This piece carries a robot's elbow joint and motor. Datum: elbow axis, middle plane; u runs to the motor's axis at 155 mm, v rearward. The elbow is 124 wide within radius 60 and 104 beyond, but for its stop. Its back and lamp sweep radius 101 past the motor; the forearm folds back to 59° from u toward v, its near side 90 from the axis, and forward to 36° on the other side of u, its near side then 30 from the axis. On the belt side its reducer (85 across, twelve M4 on 77, pilot 66) lands at 64; the bearing carrier that centres it passes through the cheek, its 85 mm flange seated at 72 under the same screws; opposite, a 44 mm trunnion with four M4 on 56 seats at 72. The motor, 60 square, hangs on a plate at 72 with M4 at (117.4, −30.4), (189.4, −22.3), (167.3, 40.9). The arm below meets it at (238.2, −15.5), tilted 16.7°, 120 by 110, with six M6 on 74 and dowels ±50, about (239.9, −9.7). A cable bundle 25 across comes up through that seam, 13 toward the cable side, and is tied just inside. Covers seat at ±86: M4 at (0, ±52), (146, ±54.5). Cable side: bracket M4 at (70, −38), (70, 18), 72 out; board M3 at (48, 38), (88, 38), 76 out. Stops press 2.6 kN on glued pads, 13 by 10 and 4 thick, at radius 69, 11° either side of u, 59 out on the belt side. 800 yearly, without permanent moulds.

Two cheeks, a motor housing and a seam in one piece call for a casting, and without permanent moulds that means sand-cast A356. One core also forms the gap between the cheeks.

The gap is 130 mm, 3 mm clear of the elbow on each side. The cheeks are 5.5 mm thick and thicken to 8 mm under the reducer, whose face stands 1 mm into the gap. The bores of 66 and 44 mm are finished in line from one side, so that reducer and trunnion share an axis.

Outside each cheek a tray runs out to the cover's rim at 86 mm. Pads for the motor plate rise in one, posts for bracket and board in the other, so each side is milled from one direction.

A rib on the belt-side cheek stands 11 mm into the gap, and its two ends take the stop loads. The bridge below the elbow bulges round the motor. It stays 104 mm from the elbow's axis, so that the elbow's back and lamp turn past 3 mm clear, and a flat on it clears the forearm folded back. Its round front stays 4 mm clear of the forearm folded forward. At the seam a 56 mm opening lets the cables in.

CAD program (FreeCAD, mm):

```python
"""Arm fork. The origin is the brief's datum, but z stands square to the seam and points up, x points rearward, and the belt side is at -y.
The brief's u and v are x and y of FORK_TRAY: u points down, 16.7 degrees rearward of -z."""

import math
import FreeCAD as App
import Part
from FreeCAD import Vector

X, Y, Z = Vector(1, 0, 0), Vector(0, 1, 0), Vector(0, 0, 1)
ORIGIN = Vector(0, 0, 0)
NEAR, FAR = -1, 1  # the belt lies at -y, the harness at +y
UPPER_ARM = 400
DRAFT, WALL, STOCK, CAST_FILLET = 1, 6, 2, 3  # sand castings
LEAD_IN = 0.5
DRILL_POINT = 118
DOWEL_D = 4
DOWEL_LENGTH = 10
PITCH = {3: 0.5, 4: 0.7, 6: 1.0}
TAP_DRILL = {3: 2.5, 4: 3.3, 6: 5.0}
CLEARANCE = {4: 4.5}
SUPPORT_BORE = 40  # bearing 6808
REDUCER_SPLINE, REDUCER_LENGTH, REDUCER_PILOT = 85, 34, 66
REDUCER_PCD, REDUCER_COUNT, REDUCER_SCREW = 77, 12, 4
MOTOR_SIDE, PLUG_HEIGHT = 60, 8
FORK_SEAT, FORK_GAP, FORK_FLOOR, FORK_PAD, FORK_RIM = 30, 65, 70.5, 72, 86
TRUNNION_PCD, TRUNNION_SCREW = 56, 4
SHOULDER_STEP = 4  # a shoulder's diameter differs by this from the bearing ring that it locates
TIE_BUNDLE, TIE_POST, TIE_AT = 12.3, 4, 12.5
TIE_WIDTH = 4.8
ARM_LEAN = 8.5
HUB_SEAM = Vector(6.5, 0, 87)
ARM_DEPTH, ARM_FULL = 120, 7
ARM_WIDTH = 110
WAIST_TOP = Vector(-12, 0, 76)
SEAM_DOWELS = 50
WAIST_OPENING = 56
WAIST_PCD = 74
WAIST_HARNESS = 13
J3_SPAN, FORK_LEAN, FORK_TOP_R, FORK_LOW_R = 155, 8.2, 58, 61
BRIDGE_RISE, BRIDGE_FLAT, BRIDGE_SLOPE = 51, 39.5, 33
CHEEK_CIRCLES = [(0, 0, FORK_TOP_R), (90, -204, -150), (J3_SPAN, 0, FORK_LOW_R)]
CHEEK_SCREWS = [(0, -52), (0, 52), (146, -54.5), (146, 54.5)]
GYRO_AT = (68, 38)
GYRO_HOLES = 40
GYRO_POST = 76
ARC_ANGLES = (132, 205)
J3_STOPS, RIB_R, RIB_HALF, STOP_PAD = (-62, 203), 62.5, 54, (13, 10, 4)


def polar(radius, degrees):
    return Vector(radius * math.cos(math.radians(degrees)), radius * math.sin(math.radians(degrees)), 0)


def ring(pcd, count):
    """A bolt circle, half a step off the x axis."""
    points = [polar(pcd / 2, 180 / count + 360 * k / count) for k in range(count)]
    return [(p.x, p.y) for p in points]


def at(x, y, z=0):
    return App.Placement(Vector(x, y, z), App.Rotation())


def turn(axis, degrees):
    return App.Placement(ORIGIN, App.Rotation(axis, degrees))


def on(frame, points, z=0):
    """Points (x, y) at height z of a frame."""
    return [frame.multVec(Vector(p[0], p[1], z)) for p in points]


def frame_at(origin, x_dir, z_dir):
    return App.Placement(origin, App.Rotation(x_dir, z_dir.cross(x_dir), z_dir, "ZXY"))


CENTRE = [(0, 0)]
PLAN = App.Placement()
SIDE = turn(X, 90)  # (x, z), seen from the near side
FLIP = turn(X, 180)


def band_wire(circles, grow=0):
    """Arcs and lines, in turn, of a band laid anticlockwise round circles (x, y, radius)."""
    circles = [(Vector(x, y, 0), r + grow) for x, y, r in circles]
    pairs = list(zip(circles, circles[1:] + circles[:1]))
    normals = [math.degrees(math.atan2((b - a).y, (b - a).x) - math.acos((ra - rb) / (b - a).Length)) for (a, ra), (b, rb) in pairs]
    edges = []
    for k, ((a, ra), (b, rb)) in enumerate(pairs):
        before, after = normals[k - 1], normals[k]
        sweep = (after - before) % 360 if ra > 0 else -((before - after) % 360)
        edges.append(Part.Arc(*[a + polar(ra, before + sweep * t) for t in (0, 0.5, 1)]).toShape())
        edges.append(Part.LineSegment(a + polar(ra, after), b + polar(rb, after)).toShape())
    return Part.Wire(edges)


def band(circles, grow=0):
    return Part.Face(band_wire(circles, grow))


def outline(points):
    """A polygon (x, y)."""
    corners = [Vector(x, y, 0) for x, y in points]
    return Part.Face(Part.makePolygon(corners + corners[:1]))


def oblong(x0, x1, y0, y1, radius=0):
    if radius:
        return band([(x0 + radius, y0 + radius, radius), (x1 - radius, y0 + radius, radius),
                     (x1 - radius, y1 - radius, radius), (x0 + radius, y1 - radius, radius)])
    return outline([(x0, y0), (x1, y0), (x1, y1), (x0, y1)])


def centred(size, radius=0, middle=(0, 0)):
    return oblong(middle[0] - size[0] / 2, middle[0] + size[0] / 2, middle[1] - size[1] / 2, middle[1] + size[1] / 2, radius)


def disc(radius, middle=(0, 0)):
    return Part.Face(Part.Wire(Part.makeCircle(radius, Vector(middle[0], middle[1], 0))))


def prism(face, start, end, frame=PLAN, edge=0):
    """A face extruded from one height of a frame to another. edge rounds its far end."""
    solid = face.translated(Vector(0, 0, start)).extrude(Vector(0, 0, end - start))
    if edge:
        solid = solid.makeFillet(edge, [e for e in solid.Edges if abs(e.CenterOfMass.z - end) < 1e-3])
    return solid.transformed(frame.toMatrix())


def grown(half):
    """What the draft adds in the parting to an outline given at that half-width."""
    return half * math.tan(math.radians(DRAFT))


def drafted(circles, grow, half, frame):
    """A pattern's body: the band lies in the parting, and both halves narrow away from it."""
    top = band_wire(circles, grow - grown(half)).translated(Vector(0, 0, half))
    upper = Part.makeLoft([band_wire(circles, grow), top], True, True)
    return upper.fuse(upper.mirror(ORIGIN, Z)).transformed(frame.toMatrix())


def limb(rows):
    """A loft through superelliptic sections of the upper arm, drafted from y = 0."""
    wires = []
    for z, x, depth, width, full in rows:
        half = []
        for k in range(25):
            p = polar(1, 7.5 * k)
            c, s = p.x, p.y
            reach = (abs(c) ** full + abs(s) ** full) ** (-1 / full)
            y = width / 2 * s * reach
            half.append((x + (depth / 2 - 1.3 * grown(y)) * c * reach, y))
        edges = []
        for side in (FAR, NEAR):
            curve = Part.BSplineCurve()
            curve.interpolate(Points=[Vector(u, side * y, z) for u, y in half[::side]], Parameters=[float(k) for k in range(25)])
            edges.append(curve.toShape())
        wires.append(Part.Wire(edges))
    return Part.makeLoft(wires, True, False)


def placed(tool, points, out):
    return [tool.transformed(frame_at(p, X, out).toMatrix()) for p in points]


def turned(side):
    """A profile (radius, height) revolved about z."""
    corners = [Vector(r, 0, z) for r, z in side]
    return Part.Face(Part.makePolygon(corners + corners[:1])).revolve(ORIGIN, Z, 360)


def faced(points, out, size):
    """An open face through the point."""
    return placed(Part.makeBox(size[0], size[1], STOCK + 0.5, Vector(-size[0] / 2, -size[1] / 2, 0)), points, out)


def spotted(points, out, d):
    """A round face or counterbore with its floor at the point."""
    return placed(Part.makeCylinder(d / 2, STOCK + 0.5), points, out)


def back_faced(points, out, d):
    """A round face behind a bore, reached through it."""
    return placed(Part.makeCylinder(d / 2, 2 * STOCK, Vector(0, 0, -2 * STOCK)), points, out)


def seated(points, out, d, depth):
    """A finely bored seat with its lead-in at the point."""
    r = d / 2
    return placed(turned([(0, -depth), (r, -depth), (r, -LEAD_IN), (r + LEAD_IN + 0.1, 0.1), (0, 0.1)]), points, out)


def drill_tip(drill, length):
    return [(0, -length - drill / 2 / math.tan(math.radians(DRILL_POINT / 2))), (drill / 2, -length)]


def drilled(points, out, d, depth):
    return placed(turned(drill_tip(d, depth + 0.3) + [(d / 2, 0.5), (0, 0.5)]), points, out)


def tapped(points, out, thread, depth, through=False):
    drill, length = TAP_DRILL[thread], depth + (3.6 if through else 2.5) * PITCH[thread]
    if through:
        depth += 2 * PITCH[thread]
    side = drill_tip(drill, length) + [(drill / 2, -depth), (thread / 2, -depth), (thread / 2, 0.5), (0, 0.5)]
    return placed(turned(side), points, out)


def reamed(points, out, d, depth):
    drill = d - 0.2
    side = drill_tip(drill, depth + 1) + [(drill / 2, -depth), (d / 2, -depth), (d / 2, 0.5), (0, 0.5)]
    return placed(turned(side), points, out)


FORK_SEAM = HUB_SEAM + WAIST_TOP - turn(Y, -ARM_LEAN).multVec(Z * UPPER_ARM)
UPRIGHT = turn(Y, -ARM_LEAN) * SIDE
WAIST_AXIS = WAIST_TOP.x / 2
FORK_TRAY = SIDE * turn(Z, ARM_LEAN + FORK_LEAN - 90)
MOUNT_FRAME = FORK_TRAY * at(J3_SPAN, 0, FORK_PAD) * turn(Z, -90 - BRIDGE_SLOPE)
MOUNT_SLOTS = [(46, -15), (0, 41), (-41, -12)]
MOUNT_SCREW = 4
SLOT_POINTS = on(MOUNT_FRAME, MOUNT_SLOTS)
PAD_RADIUS = 1.4 * MOUNT_SCREW
TRUNNION_FLANGE = TRUNNION_PCD + 2.5 * TRUNNION_SCREW


def motor_window(start, end):
    """The opening that the motor passes with its plugs."""
    half = MOTOR_SIDE / 2
    return prism(oblong(-half - 3, half + PLUG_HEIGHT, -half - 3, half + 3, 9), start, end, MOUNT_FRAME)


def tray(boss, side, pads):
    """The room under a side cover, less screw bosses and pads (point, radius, height)."""
    z = -side
    room = prism(band(CHEEK_CIRCLES, -min(WALL, boss)), z * (FORK_RIM + 2 * STOCK), z * FORK_FLOOR, FORK_TRAY, edge=CAST_FILLET - 1)
    room = room.cut([prism(disc(boss, p), 0, z * 2 * FORK_RIM, FORK_TRAY) for p in CHEEK_SCREWS])
    return room.cut([prism(disc(r, (p.x, p.z)), 0, z * (height + STOCK), SIDE) for p, r, height in pads])


def fork_gap(face, frame):
    """The room between the cheeks, less the pad for the circular spline, whose ramp leads the link in; with both cored bores."""
    pad = FORK_SEAT + REDUCER_LENGTH
    low = pad - STOCK
    radius = REDUCER_SPLINE / 2 + FORK_FLOOR - pad
    ramp = Part.makeCone(radius - (FORK_FLOOR - low), radius, FORK_FLOOR - low, Vector(0, 0, low))
    room = prism(face, -FORK_GAP, FORK_GAP, frame).cut(ramp.transformed(frame.toMatrix()))
    room = room.fuse(prism(disc(REDUCER_PILOT / 2 - STOCK), 0, FORK_RIM, frame))
    return room.fuse(prism(disc((SUPPORT_BORE + SHOULDER_STEP) / 2 - STOCK), 0, -FORK_RIM, frame))


def cheek_cuts(frame):
    """Seats of carrier and trunnion in the cheeks, bored in line."""
    face = FORK_SEAT + REDUCER_LENGTH
    bore = SUPPORT_BORE + SHOULDER_STEP
    return [
        spotted(on(frame, CENTRE, FORK_PAD), -Y, REDUCER_SPLINE + 2),  # carrier pad
        seated(on(frame, CENTRE, FORK_PAD), -Y, REDUCER_PILOT, FORK_PAD - face + 3),  # carrier bore
        back_faced(on(frame, CENTRE, face), -Y, REDUCER_SPLINE + 2),  # circular spline face
        drilled(on(frame, ring(REDUCER_PCD, REDUCER_COUNT), FORK_PAD), -Y, CLEARANCE[REDUCER_SCREW], FORK_PAD - face),  # circular spline screws
        spotted(on(frame, CENTRE, -FORK_PAD), Y, TRUNNION_FLANGE + 2),  # trunnion pad
        seated(on(frame, CENTRE, -FORK_PAD), Y, bore, FORK_PAD - FORK_GAP + 1),  # trunnion bore
        tapped(on(frame, ring(TRUNNION_PCD, 4), -FORK_PAD), Y, TRUNNION_SCREW, FORK_PAD - FORK_GAP, through=True),  # trunnion screws
    ]


def rim_cuts(frame, screws, thread, middle, size):
    cuts = []
    for side in (FAR, NEAR):
        cuts.append(faced([middle + Y * (side * FORK_RIM)], Y * side, size))  # cover rim
        cuts.append(tapped(on(frame, screws, -side * FORK_RIM), Y * side, thread, 2 * thread + 1))  # cover screws
    return cuts


SADDLE_SCREWS = 56
FORK_SADDLE = FORK_TRAY * FLIP * at(70, 10, FORK_PAD) * turn(Z, 90)
GYRO = FORK_TRAY * at(*GYRO_AT) * FLIP * at(0, 0, GYRO_POST)


def pair(frame, distance):
    return on(frame, [(-distance / 2, 0), (distance / 2, 0)])


SEAM_PINS = [(0, s * SEAM_DOWELS) for s in (-1, 1)]
J3_MOTOR = on(FORK_TRAY, [(J3_SPAN, 0)])[0]
FORK_JOINT = App.Placement(FORK_SEAM - X * (WAIST_TOP.x - WAIST_AXIS), App.Rotation())
FORK_LASHING = App.Placement(FORK_SEAM + Vector(-HUB_SEAM.x - WAIST_TOP.x, WAIST_HARNESS, TIE_AT), App.Rotation(Z, -90))


def arm_fork_skin():
    skin = drafted(CHEEK_CIRCLES, grown(FORK_RIM), FORK_RIM + STOCK, FORK_TRAY)
    return skin.fuse(limb([(FORK_SEAM.z - STOCK, FORK_SEAM.x, ARM_DEPTH, ARM_WIDTH, ARM_FULL),
                           (J3_MOTOR.z, J3_MOTOR.x - 1.5, ARM_DEPTH, ARM_WIDTH + 20, ARM_FULL)]))


def bridge(inset):
    """The round back of the bridge between the cheeks, which clears the elbow's dome, with a flat for the forearm folded back."""
    flat = oblong(inset - BRIDGE_FLAT, 150, -150, 150).transformed((at(J3_SPAN, 0) * turn(Z, -BRIDGE_SLOPE)).toMatrix())
    return disc(67 - inset, (J3_SPAN + 67 - BRIDGE_RISE, 0)).common(flat).Faces[0]


STOP_PADS = [UPRIGHT * turn(Z, end - stop) * at(RIB_R, 0, RIB_HALF + STOP_PAD[1] / 2) * turn(X, tilt) * at(0, 0, -STOP_PAD[2])
             for end, stop, tilt in zip(reversed(ARC_ANGLES), J3_STOPS, (90, -90))]


def arm_fork_room():
    rib = [(p.x, p.z) for p in on(STOP_PADS[0], [(0, 0), (60, 0)]) + on(STOP_PADS[1], [(60, 0), (0, 0)])]
    room = prism(disc(FORK_LOW_R - WALL, (J3_SPAN, 0)).common(bridge(WALL)).Faces[0], -61, 61, FORK_TRAY)
    room = room.fuse(prism(centred((92, 94), 14, (FORK_SEAM.x - 4, 0)), J3_MOTOR.z - 10, FORK_SEAM.z + 12, edge=CAST_FILLET))
    room = room.fuse(prism(disc(WAIST_OPENING / 2), -2 * STOCK, 20, FORK_JOINT))
    room = room.cut(prism(disc(TIE_POST, (-TIE_BUNDLE - TIE_POST, 0)), -8, TIE_WIDTH + 3, FORK_LASHING))
    gap = fork_gap(oblong(-64, J3_SPAN - 2, -66, 66).cut(bridge(0)).Faces[0], FORK_TRAY)
    room = room.fuse(gap.cut(prism(outline(rib), RIB_HALF, FORK_FLOOR, SIDE)))
    plate_pads = [(p, PAD_RADIUS, FORK_PAD) for p in SLOT_POINTS]
    room = room.fuse(tray(6, NEAR, [(ORIGIN, REDUCER_SPLINE / 2, FORK_PAD)] + plate_pads))
    posts = [(p, 5, p.y) for p in pair(FORK_SADDLE, SADDLE_SCREWS)] + [(p, 3.5, p.y) for p in pair(GYRO, GYRO_HOLES)]
    room = room.fuse(tray(6, FAR, [(ORIGIN, TRUNNION_FLANGE / 2, FORK_PAD)] + posts))
    room = room.fuse(motor_window(6, -30))
    way = disc(44, (J3_SPAN + 6, 0)).common(bridge(WALL)).Faces[0]
    return room.fuse(prism(way, -40, -FORK_PAD - 6, FORK_TRAY))  # the harness's way


ARM_FORK_CUTS = [
    *rim_cuts(FORK_TRAY, CHEEK_SCREWS, 4, J3_MOTOR * 0.5, (175, 280)),
    *cheek_cuts(UPRIGHT),
    spotted(SLOT_POINTS, -Y, math.ceil(2 * PAD_RADIUS + 1)),  # motor plate pads
    tapped(SLOT_POINTS, -Y, MOUNT_SCREW, 11, through=True),  # motor plate screws
    spotted(pair(FORK_SADDLE, SADDLE_SCREWS), Y, 13),  # posts
    spotted(pair(GYRO, GYRO_HOLES), Y, 13),  # gyro board posts
    tapped(pair(FORK_SADDLE, SADDLE_SCREWS), Y, 4, FORK_PAD - FORK_GAP, through=True),  # cable bracket screws
    tapped(pair(GYRO, GYRO_HOLES), Y, 3, 6),  # gyro board screws
    faced([FORK_SEAM], -Z, (ARM_DEPTH + 4, ARM_WIDTH + 4)),  # seam
    tapped(on(FORK_JOINT, ring(WAIST_PCD, 6)), -Z, 6, 12, through=True),  # seam screws
    reamed(on(FORK_JOINT, SEAM_PINS), -Z, DOWEL_D, DOWEL_LENGTH / 2),  # seam dowels
]

fork = arm_fork_skin().cut(arm_fork_room()).removeSplitter()
for tools in ARM_FORK_CUTS:
    fork = fork.cut(tools)

result = fork
Part.show(result)
```
